Two opposed contact bridges in a 690 V isolator are opened by one cam between them; springs close them. A second cam in each switch opens a third bridge, so 20,000 a year.

The cam sits on a steel shaft of 8 x 5 mm flat bar, its edges rounded to 0.5 mm, and must insulate it. It runs in a 13.3 mm hole in the floor of an 18 mm deep layer, inside a 24 mm round chamber. Two followers, with noses of 2 mm radius, press on it from opposite sides. Their tips stand 11.5 mm from the axis with the contacts open and 8.1 mm with them shut, and 1 mm of contact wear must still let the contacts close.

The shaft turns 90° between ON and OFF. A detent passes its crest at 45° and then throws the shaft on. The contacts must not part before that, and must be fully open in OFF. If a contact welds, the handle's 4.5 N m falls on one cam, with an estimated 660 N at the follower.

The contacts must wait for the detent, so the cam is not tight on its shaft. Two ridges in its 9.3 mm bore have faces sloped at 20°, which give the bar 20° of lost motion each way.

A radius of 11.5 mm holds the followers out. Two flats lie 6.1 mm from the axis, 2 mm deeper than the closed followers need. With the cam 20° off, as the lost motion allows, the followers are free for 1.48 mm: 8.1 + 2 - (6.1 + 2) / cos 20°. That covers the 1 mm of wear. New contacts begin to part when the cam is 36.7° from its flat: cos = (6.1 + 2) / (8.1 + 2). With the lost motion the shaft is then at about 57°, past the crest. In OFF the cam may rest anywhere from 70° to 110°, and the full radius spans 69° to 111°.

Wear sets the depth of the flats. Contacts worn by 1 mm part when the cam is 27° from its flat, cos = (6.1 + 2) / (7.1 + 2), with the shaft at 47°, 2° past the crest. With flats 6.7 mm from the axis they would part at 17°, with the shaft at 37°, 8° short of it. The corners beside the flats have a radius of 3 mm, as 4 mm would leave the full radius only 74° to 106°. The 13 mm hub stands 0.4 mm proud of the flats, but the followers still clear it by 0.6 mm after 1 mm of wear: 7.1 - 6.5.

The cam is 12 mm thick, so 660 N averages 55 N per mm of width. A 13 mm hub, 17.9 mm long, sleeves the shaft through the layer. It is moulded in flame-retardant glass-filled nylon, parted at half height, with two slots that core out the thick lobes.

The model, in build123d:

```python
"""Cam. Its full radius holds both bridges open, its flats let them close. The shaft drives it by two ridges in its bore, with
lost motion: it is forced round to open the poles, and runs ahead under the contact springs as they close."""

from math import cos, radians, tan
from build123d import *

DRAFT = 0.6
WALL = 2
LAYER = 18
SHAFT_W = 8
SHAFT_T = 5
SHAFT_ROOM = 9.3
HUB_D = 13
POLE_Z = (LAYER + WALL) / 2
CAM_R, CAM_T, CAM_ROUND, STROKE, FREE_TRAVEL = 11.5, 12, 3, 3.4, 2
CAM_FLAT = CAM_R - STROKE - FREE_TRAVEL  # the hub stands a little proud of it, but clear of the followers
CAM_LAG = 20  # degrees each way: the poles make and break only after the detent has passed its crest, even with the contacts worn by 1 mm


def hub(length, parting):
    """The sleeve that insulates the shaft and runs in a housing's floor; it narrows both ways from the parting."""
    with BuildPart() as sleeve:
        with BuildSketch(Plane.XZ):
            Polygon((0, 0.05), (HUB_D / 2 - 0.08, 0.05), (HUB_D / 2, parting), (HUB_D / 2 - 0.08, length), (0, length))
        revolve()
    return sleeve.part


with BuildPart() as cam:
    with BuildSketch(Plane.XY.offset(POLE_Z)):
        Circle(CAM_R)
        Rectangle(3 * CAM_R, 2 * CAM_FLAT, mode=Mode.INTERSECT)
        fillet(vertices().filter_by(lambda v: abs(v.Y) > 1), CAM_ROUND)
    extrude(amount=CAM_T / 2, taper=DRAFT)
    mirror(about=Plane.XY.offset(POLE_Z))
    add(hub(LAYER - 0.05, POLE_Z))
    with BuildSketch(Plane.XY.offset(POLE_Z)):
        Circle(SHAFT_ROOM / 2)
        with PolarLocations(SHAFT_T / 2 / cos(radians(CAM_LAG)), 2, 90):
            Polygon((0, 0), *[(SHAFT_W * tan(radians(CAM_LAG)), y) for y in (-SHAFT_W, SHAFT_W)], mode=Mode.SUBTRACT)
        fillet(vertices().filter_by(lambda v: min(abs(v.X), abs(v.Y)) > 1), 0.3)
        with PolarLocations(8, 2):
            SlotOverall(8, 2.6, rotation=90)
    extrude(amount=POLE_Z, both=True, taper=-DRAFT, mode=Mode.SUBTRACT)

result = cam.part
```
